We need a soft end stop for the axle suspension of a small locomotive. It sits round a 16 mm steel guide pin, against the underside of a chassis block whose face is 45 mm wide and 100 mm long.

Take the pin's axis at that face as datum. At mid travel the axle's guide block has its flat top 35 mm below, and contact must begin after 15 mm of upward travel. That top has a 29 mm opening round the pin. A spring saddle stands on it from 24 mm off the axis and moves with it.

If an air spring goes flat, each stop carries 335 N for the rest of the run; allow 670 N for a knock. It must stay up against the chassis block when unloaded. Outdoor use, eight pieces a year.

The 35 mm gap less 15 mm of free travel leaves a thickness of 20 mm. A plain ring is enough, cut from natural rubber sheet of that thickness; a mould for eight pieces a year would be wasted.

The outside is 44 mm. That stays within the 45 mm chassis face and leaves 2 mm to the saddle for the rubber to bulge. Against the 29 mm opening below, the ring bears on 860 mm², so a flat spring's 335 N gives 0.4 MPa and a 670 N knock 0.8 MPa. The sheet must be 60 Shore A, with a modulus of about 4.5 MPa: I then expect 1 to 2 mm of squash under the steady load. Soft sheet of 40 Shore A would give over 4 mm.

The bore is 15.5 mm, so it grips the 16 mm pin and helps to hold the ring up; glue to the chassis block does the rest.

The model, in FreeCAD:

```python
"""Bump stop. A ring that grips the guide pin. Its lower end lies on z = 0; the chassis block's face, the brief's datum, is at z = 20."""

import FreeCAD as App
import Part
from FreeCAD import Vector

P = 45
CHASSIS_Z = 305
TREAD_R = 150
FLANGE = 9
AXLE_Z = TREAD_R + FLANGE
BLOCK_H = 36.5
TRAVEL = 15
CARRIER_Z = AXLE_Z - BLOCK_H
GUIDE_H = 57.5
PIN_D = 16
HANGER_H = 45
HANGER_Z = CHASSIS_Z - P - HANGER_H
BUMP_D, BUMP_BORE, BUMP_H = 44, PIN_D - 0.5, HANGER_Z - CARRIER_Z - GUIDE_H - TRAVEL
UP = Vector(0, 0, 1)

d = BUMP_D
height = BUMP_H

stop = Part.makeCylinder(d / 2, height, Vector(0, 0, 0), UP)
stop = stop.cut(Part.makeCylinder(BUMP_BORE / 2, height, Vector(0, 0, 0), UP))

result = stop
Part.show(result)
```
